Keep rain and dust out of the engine switch on an outdoor generator's control panel, while the user still works the switch through the part. The switch has a rim of 28 x 33 mm that stands 2 mm above the panel. Inside it a rocker, 22 x 26 mm, tips 12° each way, and its ends rise to 6 mm above the panel. Another fitting begins 19 mm below the middle of the rim. The part must come off by hand for a new switch. Make 50,000 a year.

A soft skin that grips the rim needs no fastener, so the boot is pressed in EPDM, which stands sun and rain.

Its opening is 27.4 x 32.4 mm, 0.6 mm smaller than the rim each way, so it stretches on and holds by its own tension. A small step inside rests on top of the rim. The skirt is 2.3 mm thick and 37 mm high overall. It ends 18.5 mm below the middle, just clear of the next fitting.

Over the rocker the boot is thinner, so that it gives under a finger: 1.2 mm on top and 1.3 to 1.6 mm at the sides. The inner roof lies 6.3 mm above the panel, 0.3 mm over the rocker's raised end, so the rubber doesn't press on the switch in any position. The outer sides lean in by 6° to leave the mould.

CAD program (CadQuery, mm):

```python
"""Engine switch boot."""

import cadquery as cq

BIG_RIM = (28, 33)


def rect(w, h, r):
    """A rectangle with rounded corners."""
    return cq.Sketch().rect(w, h).vertices().fillet(r)


def pad(outline, z0, z1, draft=0):
    """An outline raised from z0 to z1, narrowing by the draft."""
    return cq.Workplane("XY", origin=(0, 0, z0)).placeSketch(outline).extrude(z1 - z0, taper=draft)


rim = BIG_RIM
high = 7.5

cover = (
    pad(rect(rim[0] + 4, rim[1] + 4, 2), 0, 3)
    .union(pad(rect(rim[0] + 1.6, rim[1] + 1.6, 2), 3, high, 6))
    .cut(pad(rect(rim[0] - 0.6, rim[1] - 0.6, 1), 0, 2.1))
    .cut(pad(rect(rim[0] - 1.6, rim[1] - 1.6, 1), 2, high - 1.2))
)

result = cover
```
